- Lower shell of a child's two-handed remote: holds the board and three AAA cells, and forms the back of both grips.
- Datum: x right, y away from the player, z up from the joint with the front shell. The front's outline is about 161 x 115, with round pods about (±45, 0).
- Board: underside at z = 1.8. The front's pegs, 3.1 across, pass through it and end at z = 0.9, at (±35.5, 19) and (±31.5, -24.5). Two more pegs reach z = -0.9 at (±68, -77). All have pilots for screws from below.
- The front's walls are 1.5 thick at the joint.
- Thumb sticks press on the board at (±45, 0).
- Cells: 10.5 x 44.5, side by side. End contacts are 1 mm thick; two have tags that rise into the board at (-24.7, -10.9) and (24.7, 12.9).
- A lid 1.2 thick closes the cells from below with a captive M2 screw, whose head is 1.6 high. Its two hooks, 5 wide at x = ±12, go up through the floor and catch as the lid slides 1.3 away from the player; their toes then reach y = 25.25.
- Must stand steady on a table and survive falls of 1 m. 100,000 a year.

The shell is ABS with 1.3 mm walls: stiff in the hands and true enough for a lid. The inside corners of the shell and the bay, and the roots of the board's posts, the insert's boss and the fins, are rounded with 0.6 mm, because sharp ones could crack in a fall; the fins only beside the cells, so that the contacts still fit behind them. The roots of the ribs and the grips' screw seats are drawn sharp, and so are the ends of the grips' struts. All of these are loaded in a fall too, and need the same 0.6 mm before the shell is made. Toward the grip's end each seat stands just 0.8 mm off the wall, too near for such a rounding, so there the gap must be filled.

The cells lie in a bay 50.4 by 34.3 mm. Its ceiling stays more than 2 mm below the board, which leaves room for solder. Fins part the cells. The two contacts that each bridge a pair of cells slide in behind a fin; the two with tags have none before them, and are held by their solder joints. Slots let the tags through. The fins are 1.2 mm thick, which leaves the middle cell 10.8 mm at its widest, and a full-size one 0.3 mm of play; between fins of 1.5 mm it would have none.

The board rests on four screw posts and six plain ones, two of them under the sticks, where thumbs press hardest. One screw seat is close, the one opposite is a slot, and the others are free, because front and back don't shrink alike.

The lid's screw goes into a brass insert at (0, -23.5), so that changing cells doesn't wear a plastic thread. At x = ±12 the outer corners of the lid's hooks would run 0.2 mm into the shell's sloping wall. The slots are therefore at x = ±8, where the corners clear it by 0.6 mm, and the lid's designer is asked to move the hooks from ±12 to ±8 as well. Until that is done the lid doesn't go on, and neither part may be made. Lid and screw head stand 2.8 mm proud, and the head lies outside the feet, so four feet of 3.4 mm carry the remote. Feet of 2.9 mm would clear the head by 0.1 mm, less than the mouldings vary, and the remote might rock on it. Windows, each with three struts, lighten the grips. The model still has the sharp roots of the ribs and the grips' screw seats, and the sharp strut ends.

CAD program (build123d, mm):

```python
"""Remote back."""

import math
from functools import cache
from build123d import *

WALL = 0.7  # default for ribs and rims; this shell's walls are CASE_WALL
DRAFT = 0.7
PLAY = 0.15
LEAD_IN = 0.3
SCREW_D = 1.7
CLEARANCE = 1.9
WELL_D = 3.6
WELL_FLOOR = 1
SPIGOT_D, SPIGOT_L, SPIGOT_PLAY = 3.1, 0.9, 0.1  # a boss's tip, which locates it in the other shell's well
SCATTER_PLAY = 0.4  # along a slotted seat, and all round a free one: two mouldings don't shrink alike
RIM_TAB = (1.1, 0.6, 1.3)  # high, lead-in, wide: it keeps a cover's rim from slipping inward
COVER_SCREW_D = 2
COVER_NECK = (1.4, 3.7)
INSERT = (3, 3)
CASE_WALL = 1.3
BACK_Z = -12.7
FOOT_HIGH = 3.4  # the lid's screw stands 2.8 proud
CORNER_R = 0.6  # inside corners
RUN_OUT = 0.02  # a rounding dips this far into the floor that it ends on
STICK_X = 45
POD_R = 30
POD_BEVEL = 5.5
CASE = [(9, 31.5), (29, 26), (62, 0), (60, -25.4), (37.7, -35.8), (20.5, -40.5), (6, -43.4)]
CASE_FACE = [(7.5, 27.5), (28, 22.3), (58, 0), (56, -21.5), (36.5, -31.3), (20, -37.7), (5.5, -40.3)]
GRIP_OUT, GRIP_END = [(62, -12), (70, -20), (77, -31), (80.2, -47), (80.2, -61), (77.8, -77.8)], [(70.6, -81.6), (61.3, -83.2)]
GRIP_IN, GRIP_HIGH = [(59.1, -80.6), (54.1, -64), (47, -49), (36.2, -36.5), (31, -30)], 6
GRIP_WINDOW = [(58.4, -31.8), (71.5, -41.2), (74.3, -47), (74.5, -64), (65.5, -72.2), (63, -71), (57.3, -54), (47.5, -35.8)]
STRUTS, STRUT_WIDTH = [[(65, -32), (54, -50)], [(54, -53), (77, -53)], [(74, -54.5), (62, -73)]], 5.5
CARD_TOP = 3
CARD_THICK = 1.2
CARD_SCREWS, GRIP_SCREW, CARD_POSTS = [(35.5, 19), (31.5, -24.5)], (68, -77), [(45, 0), (58, -10), (9, -26)]
KEY_WALL = 1.15
AAA_D = 10.3
AAA_PITCH = 11.9
AAA_AT = (0, 1, BACK_Z + 5.3)
CONTACT_X = 25.2
CONTACT_THICK = 1
CONTACT_TAG = (0.3, 2.4)
CELL_FIN = 1.2
LID_THICK = 1.2
LID_SCREW = (0, -23.5)
LID_SLIDE = 1.3


def hand(points, side):
    return [(side * x, y) for x, y in points]


def facets(corners, wall=0, open_to=0):
    """The faceted body over these corners; with a wall, the room inside it, which is open below (-1) or above (1)."""
    with BuildPart() as body:
        ConvexPolyhedron(corners)
    if not wall:
        return body.solid()
    box = body.part.bounding_box()
    room = Solid.make_box(*(box.size + Vector(2, 2, 2)), Plane(box.min - Vector(1, 1, 1)))
    for face in body.faces():
        if face.normal_at().Z * open_to < 0.999:
            room = room.split(Plane(face).offset(-wall), Keep.BOTTOM)
    return room


def inset(points, by):
    """A polygon with its sides moved inward, all alike or each by its own amount."""
    points = [Vector(*p) for p in points]
    turn = math.copysign(1, sum(a.cross(b).Z for a, b in zip(points, points[1:] + points[:1])))
    by = by if isinstance(by, list) else [by] * len(points)
    normals = [Vector(0, 0, turn).cross(b - a).normalized() for a, b in zip(points, points[1:] + points[:1])]
    moved = []
    for k, p in enumerate(points):
        m, n, c = normals[k - 1], normals[k], normals[k - 1].dot(normals[k])
        moved.append(p + (m * (by[k - 1] - c * by[k]) + n * (by[k] - c * by[k - 1])) / (1 - c * c) if c < 0.9999 else p + n * by[k])
    return [(p.X, p.Y) for p in moved]


def prism(points, start, end, draft=0, plane=Plane.XY):
    """A polygon drawn from one level of a plane to another, narrowing by the draft."""
    wire = lambda corners, z: Wire.make_polygon([plane.from_local_coords((*p, z)) for p in corners])
    if not draft:
        return Solid.extrude(Face(wire(points, start)), plane.z_dir * (end - start))
    return Solid.make_loft([wire(points, start), wire(inset(points, abs(end - start) * math.tan(math.radians(draft))), end)], ruled=True)


def oblong(x0, x1, y0, y1):
    return [(x0, y0), (x1, y0), (x1, y1), (x0, y1)]


def around(at, x, y):
    return oblong(at[0] - x / 2, at[0] + x / 2, at[1] - y / 2, at[1] + y / 2)


def post(at, tip, root, d, draft=DRAFT):
    """A round boss or core pin, d across at its tip and wider toward its root."""
    plane = Plane((*tuple(at)[:2], tip), z_dir=(0, 0, root - tip))
    if not draft:
        return Solid.make_cylinder(d / 2, abs(root - tip), plane)
    return Solid.make_cone(d / 2, d / 2 + abs(root - tip) * math.tan(math.radians(draft)), abs(root - tip), plane)


def lead_in(at, mouth, way, d):
    """The chamfer of a hole that goes up (1) or down (-1) from its mouth."""
    return post(at, mouth + way * LEAD_IN, mouth - way * 0.01, d, 45)


def spigot_seat(at, top, bottom, free=False, toward=None):
    """The seat for a spigot and the hole for its screw: close, free all round, or slotted toward the spot that locates the piece."""
    d = SPIGOT_D + (SCATTER_PLAY if free else SPIGOT_PLAY)
    hole = post(at, top, bottom, SCREW_D + SCATTER_PLAY if free or toward else CLEARANCE, 0)
    if not toward:
        return hole + post(at, top - SPIGOT_L, top + 1, d, 0) + lead_in(at, top, -1, d)
    along = Plane((*at, top - LEAD_IN), x_dir=Vector(toward) - Vector(at), z_dir=(0, 0, 1))
    with BuildPart() as slot:
        with BuildSketch(along) as section:
            SlotOverall(SPIGOT_D + SCATTER_PLAY, d)
        extrude(section.sketch, LEAD_IN - SPIGOT_L)
        extrude(section.sketch, LEAD_IN + 0.01, taper=-45)
        extrude(section.sketch, LEAD_IN + 1)
    return hole + slot.part


def locating_hole(at, top, bottom, **fit):
    """A sunk screw seat that takes a spigot."""
    floor = top - SPIGOT_L - WELL_FLOOR
    return post(at, floor, bottom - 1, WELL_D) + spigot_seat(at, top, floor - 1, **fit)


def web(start, end, tip, root, thick=WALL, draft=DRAFT):
    """An upright rib between two spots, which thickens toward its root."""
    a, b = Vector(*tuple(start)[:2]), Vector(*tuple(end)[:2])
    half = (b - a).normalized().rotate(Axis.Z, 90) * thick / 2
    return prism([tuple(p)[:2] for p in (a + half, b + half, b - half, a - half)], tip, root, -draft)


def rim_tabs(sides, rim, wall=WALL, thick=WALL, deep=9):
    """A tab inside the middle of each side, which runs with the inside on its right: the ribs below the rim, and the tips above it."""
    high, lean, wide = RIM_TAB
    ribs, tips = [], []
    for a, b in ((Vector(*a[:2]), Vector(*b[:2])) for a, b in sides):
        plane = Plane((a + b) / 2, x_dir=(b - a).rotate(Axis.Z, -90), z_dir=(0, 0, 1)).location
        face = wall + PLAY
        ribs.append(plane * web((0, 0), (face + wide, 0), rim, rim - deep, thick))
        tips.append(plane * facets([(x, s * thick / 2, z) for s in (1, -1)
                                    for x, z in ((face, rim), (face + lean, rim + high), (face + wide, rim + high), (face + wide, rim))]))
    return ribs, tips


def insert_boss(at, face, cover, slide):
    """The boss for a cover's insert, and its holes. The insert sits on a shoulder; in the slot below it, the undone screw slides with the cover."""
    mouth, end = face - cover + COVER_NECK[1], Vector(at) + Vector(slide)
    with BuildPart() as holes:
        with BuildSketch(Plane.XY.offset(mouth)):
            SlotCenterPoint((Vector(at) + end) / 2, end, COVER_SCREW_D + 2 * PLAY)
        extrude(amount=face - mouth - 0.1)
        add(post(at, mouth, mouth + INSERT[1] + 1, INSERT[0], 0))
    # one boss goes round both insert and slot
    boss = rooted_post(Vector(at) + Vector(slide) / 4, mouth + INSERT[1], face + CASE_WALL, 2 * INSERT[0] + Vector(slide).length / 2)
    return boss, holes.part


def either(points):
    """The points and their mirror images on the remote's left."""
    return [*points, *((-p[0], *p[1:]) for p in points[::-1] if p[0])]


CASE_SCREWS = either(CARD_SCREWS)


def rounded_room(corners, wall=KEY_WALL, opening=-1):
    """The room in a faceted shell, open below (-1) or above (1), with its corners rounded."""
    with BuildPart() as room:
        add(facets(corners, wall + CORNER_R, opening))
        offset(amount=CORNER_R, kind=Kind.ARC)
    return room.part


def rooted_post(at, tip, floor, d, draft=DRAFT):
    """A boss on a floor, with its root rounded."""
    way = math.copysign(1, tip - floor)
    root, r = floor - way * RUN_OUT, d / 2 + abs(tip - floor) * math.tan(math.radians(draft))
    with BuildPart() as boss:
        with BuildSketch(Plane.XZ):
            with BuildLine():
                FilletPolyline((d / 2, tip), (r, root), (r + CORNER_R + 0.05, root), radius=CORNER_R)
                Polyline((r + CORNER_R + 0.05, root), (r, root - way * 0.3), (0, root - way * 0.3), (0, tip), (d / 2, tip))
            make_face()
        revolve(axis=Axis.Z)
    return Pos(*at) * boss.part


def rooted(block, floor, way):
    """A block that rises up (1) or down (-1) from a floor, with its root rounded, to be taken out of the room over that floor."""
    box, root = block.bounding_box(), floor - way * RUN_OUT
    with BuildPart() as standing:
        add([block, prism(oblong(box.min.X - 2, box.max.X + 2, box.min.Y - 2, box.max.Y + 2), root, root - way * 5)])
        fillet(standing.faces().filter_by(lambda face: face.inner_wires())[0].inner_wires()[0].edges(), CORNER_R)
    return standing.part


def case_body(top, wall=0):
    """Both pods, the bridge between them and both grips, from the parting to that face; with a wall, the room in them."""
    up, start = math.copysign(1, top), -math.copysign(bool(wall), top)
    floor = top - up * (wall + RUN_OUT) if wall else top
    with BuildPart() as pod:
        with BuildSketch(Plane.XZ) as section:
            Polygon((0, start), (POD_R - wall, start), (POD_R - 0.3 - wall, top - up * (6 + wall * 0.4)),
                    (POD_R - POD_BEVEL - wall * 0.45, floor), (0, floor), align=None)
            if wall:
                fillet(section.vertices().filter_by(lambda v: v.X > 0 < up * v.Y), CORNER_R)
        revolve(axis=Axis.Z)
    rim, outline, n = either(CASE), [*GRIP_OUT, *GRIP_END, *GRIP_IN], len(GRIP_OUT)
    corners = [*((*p, 0) for p in rim), *((*p, top - up * 6) for p in inset(rim, 0.3)), *((*p, top) for p in either(CASE_FACE))]
    bridge = rounded_room(corners, wall, -up).solid() if wall else facets(corners)
    wires = []
    for z, by in ((start, wall), (up * (3.2 - wall * 0.4), wall + 0.25), (up * (GRIP_HIGH - wall), 2.6 + wall * 0.45)):
        points = [(*p, z) for p in inset(outline, by)]
        wires.append(Wire([Edge.make_spline(points[:n]), *Wire.make_polygon(points[n - 1:n + 3], close=False).edges(),
                           Edge.make_spline(points[n + 2:]), Edge.make_line(points[-1], points[0])]))
    grip, window = Solid.make_loft(wires, ruled=True), prism(inset(GRIP_WINDOW, -wall), -up * 1.5, up * 7, -8)
    body = bridge.fuse(*(Pos(s * STICK_X, 0) * pod.part for s in (1, -1))).clean()
    if wall:
        grip = grip.fillet(CORNER_R, grip.edges().filter_by(lambda edge: up * edge.center().Z > start * up + 0.1))
        window = rooted(window, up * (GRIP_HIGH - wall), -up)
    grip -= window
    return body.fuse(grip, grip.mirror(Plane.YZ)).clean()


def struts(up):
    with BuildPart() as bars:
        for start, end in STRUTS:
            across = (Vector(end) - Vector(start)).normalized().rotate(Axis.Z, 90) * STRUT_WIDTH / 2
            add(prism([tuple(Vector(p) + across * s)[:2] for p, s in ((start, 1), (end, 1), (end, -1), (start, -1))], 0, up * 1.6, 35))
        add(prism(inset(GRIP_WINDOW, -0.9), -3, 3), mode=Mode.INTERSECT)
    return [*bars.solids(), *(bar.mirror(Plane.YZ) for bar in bars.solids())]


AAA_BAY = around(AAA_AT, 2 * CONTACT_X, 3 * AAA_PITCH - 1.4)  # the lid is drawn to this width
AAA_ROOF = AAA_AT[2] + AAA_D / 2 + 0.1
LID = oblong(-CONTACT_X - 2, CONTACT_X + 2, LID_SCREW[1] - 3.5, AAA_BAY[2][1] + 5)
LID_HOOKS = (-8, 8)  # farther out they would meet the sloping wall
CELL_TAGS = [(s * (CONTACT_X - CONTACT_THICK / 2), AAA_AT[1] + s * AAA_PITCH) for s in (-1, 1)]
CASE_TABS = [(CASE[0], CASE[1]), (CASE[4], CASE[5]), (CASE[5], CASE[6])]


@cache
def make_remote_back():
    """With the cell bay, the posts under the board and four feet"""
    seat, floor, fin = CARD_TOP - CARD_THICK, BACK_Z + CASE_WALL, CONTACT_X - CONTACT_THICK - 0.04
    ribs, tabs = rim_tabs([*CASE_TABS, *(hand(side, -1)[::-1] for side in CASE_TABS)], 0, CASE_WALL + 0.2, 1, -BACK_Z)
    boss, insert_holes = insert_boss(LID_SCREW, BACK_Z, LID_THICK, (0, -LID_SLIDE))
    with BuildPart() as room:
        add(case_body(BACK_Z, CASE_WALL))
        add(rooted(prism(inset(AAA_BAY, -CASE_WALL), AAA_ROOF + CASE_WALL, BACK_Z, -DRAFT), floor, 1), mode=Mode.SUBTRACT)
        add([*ribs, *(post(at, 1, BACK_Z, WELL_D + 2) for at in either([GRIP_SCREW]))], mode=Mode.SUBTRACT)
    with BuildPart() as bay:
        add(prism(AAA_BAY, AAA_ROOF, BACK_Z - 1, -DRAFT))
        fillet(bay.edges().filter_by(lambda edge: edge.center().Z > BACK_Z), CORNER_R)
        # feet inside the fins round their roots beside the cells, and end short of the contacts
        add([rooted(prism(around((s * (fin - 3.28), AAA_AT[1] + t * AAA_PITCH / 2), 5.34, CELL_FIN - 2 * RUN_OUT), AAA_ROOF + 0.5, AAA_ROOF - 1),
                    AAA_ROOF, -1) for s in (1, -1) for t in (1, -1)], mode=Mode.SUBTRACT)
    with BuildPart() as back:
        add(case_body(BACK_Z))
        add(room.part, mode=Mode.SUBTRACT)
        add(struts(-1) + tabs + [boss])
        add([rooted_post(at, seat, floor, d) for spots, d in ((CASE_SCREWS, WELL_D + 2), (either(CARD_POSTS), 2.2)) for at in spots])
        add([post(at, BACK_Z - FOOT_HIGH, BACK_Z, 2.2, 12) for at in either([(50, 16), (45, -19)])])
        # cell bay; fins part the cells, and each contact that bridges two cells slides up behind one
        add(bay.part, mode=Mode.SUBTRACT)
        add([prism(oblong(s * (fin - 6), s * (CONTACT_X + 0.3 if s == t else fin), AAA_AT[1] + (t * AAA_PITCH - CELL_FIN) / 2,
                          AAA_AT[1] + (t * AAA_PITCH + CELL_FIN) / 2), AAA_ROOF + 0.1, BACK_Z + 1, 0.55) for s in (1, -1) for t in (1, -1)])
        add([prism(around(at, CONTACT_THICK, CONTACT_TAG[1] + 0.2), AAA_ROOF - 1, 1) for at in CELL_TAGS], mode=Mode.SUBTRACT)
        add([insert_holes, *(prism(around((x, LID[2][1] - 0.9), 5.4, 3.8), BACK_Z - 1, BACK_Z + 2) for x in LID_HOOKS)], mode=Mode.SUBTRACT)
        # one seat locates the front, a slot opposite it clocks it, and the others are free
        first, *low, last = CASE_SCREWS
        add([locating_hole(first, seat, BACK_Z), locating_hole(last, seat, BACK_Z, toward=first), *(locating_hole(at, seat, BACK_Z, free=True) for at in low),
             *(locating_hole(at, 0, BACK_Z, free=True) for at in either([GRIP_SCREW]))], mode=Mode.SUBTRACT)
    return back.part


result = make_remote_back()
```
